This rod carries the force of a compact air cylinder from its piston to the customer's tool. Positions are given retracted, from the cylinder's front face. Outside, the tool screws onto a 3/8-16 threaded end 12.7 mm long, up to a shoulder 3.4 mm out. Inside, a bushing of 15.89 mm bore guides the rod down to 11.8 mm, followed by a 15.6 × 1.78 mm O-ring in an 18.7 mm groove. The piston bears on the rod's inner end at 22.85 mm, with a 15.88 mm locating recess 1.2 mm deep and 12.35 mm of 3/8-24 thread behind it. The stroke is 6.35 mm. At assembly the rod goes through the O-ring tool end first, and it must be held against turning while the piston is tightened. It transmits up to 1,570 N, and end-stop blows reach 5.1 kN, over millions of strokes. Coolant mist settles on it. 1,500 a year.

Stainless 303 turns and threads easily and stands the mist. The rod is turned from both ends, and its 15.85 mm journal is ground to h6, which leaves 0.04 mm in the bushing.

A wrench holds it by two flats, 12.7 mm apart and 3.2 mm long, just behind the tool's shoulder. Their edges would cut the O-ring, whose bore is about 15.1 mm once in its groove. So the rod is 15 mm there, and a 20° cone behind it opens the ring gently to full size.

The weakest section is the relief behind the tool thread, 7.4 mm across. A blow of 5.1 kN over 43 mm² makes 119 MPa, so the relief has a full 1.2 mm radius rather than a square corner.

The piston's stem is 12.1 mm long. After its relief and end chamfer, 9.75 mm of full thread remains, slightly more than one diameter, and the stem ends within the piston.

The part in CadQuery (millimetres):

```python
"""Rod. The shoulder that bears on the piston is z = 0, and z rises toward the tool end."""

from math import radians, sqrt, tan
import cadquery as cq

INCH = 25.4
nose_thread_d = 0.375 * INCH  # 3/8-16 UNC
stem_thread_d = 0.375 * INCH  # 3/8-24 UNF
seal_lead = 20  # degrees, where the rod enters its O-ring
stroke = 0.25 * INCH
front_t = 15
gap = 10.4
piston_t = 0.25 * INCH
front_recess = piston_t + stroke - gap  # the chamber reaches this far into the front cap
lead_in = 0.3
rod_d = 15.85
boss_pocket_depth = front_recess + 0.3
pilot_depth = boss_pocket_depth + 1.2
hub_h = 9.8  # gives the stem a diameter of full thread
rod_proud = 3.4  # shoulder before the front face, retracted
journal = pilot_depth + stroke + front_t - front_recess + rod_proud
flats_af = 0.5 * INCH
flats_length = 3.2
neck_d = 15  # over the flats: their edges pass inside the fitted seal (15.1), which a cone then opens
neck_cone = (rod_d - neck_d) / 2 / tan(radians(seal_lead))
nose_length = 0.5 * INCH
nose_chamfer = 1.1
nose_relief_d, nose_relief_w = 7.4, 2.4  # with a full radius
stem_length = piston_t + hub_h - pilot_depth - 0.25  # ends inside the hub
stem_chamfer = 0.75
stem_relief_d, stem_relief_w = 8.1, 1.6

r, stem, nose, tip = rod_d / 2, stem_thread_d / 2, nose_thread_d / 2, journal + nose_length
relief_r = nose_relief_w / 2
relief_center = nose_relief_d / 2 + relief_r
relief_end = journal + relief_r + sqrt(relief_r**2 - (relief_center - nose) ** 2)

rod = (
    cq.Workplane("XZ")
    .moveTo(0, -stem_length)
    .lineTo(stem - stem_chamfer, -stem_length)
    .lineTo(stem, -stem_length + stem_chamfer)
    .lineTo(stem, -stem_relief_w)
    .lineTo(stem_relief_d / 2, -stem_relief_w)
    .lineTo(stem_relief_d / 2, 0)
    .lineTo(r - lead_in, 0)
    .lineTo(r, lead_in)
    .lineTo(r, journal - flats_length - neck_cone)
    .lineTo(neck_d / 2, journal - flats_length)
    .lineTo(neck_d / 2, journal - lead_in)
    .lineTo(neck_d / 2 - lead_in, journal)
    .lineTo(relief_center, journal)
    # Relief behind the nose thread
    .threePointArc((nose_relief_d / 2, journal + relief_r), (nose, relief_end))
    .lineTo(nose, tip - nose_chamfer)
    .lineTo(nose - nose_chamfer, tip)
    .lineTo(0, tip)
    .close()
    .revolve(360, (0, 0, 0), (0, 1, 0))
)

# Wrench flats
flats = (
    cq.Workplane("XY", origin=(0, 0, journal - flats_length))
    .polarArray(flats_af / 2, 0, 360, 2)
    .box(rod_d, rod_d, flats_length, centered=(False, True, False))
)

result = rod.cut(flats)
```
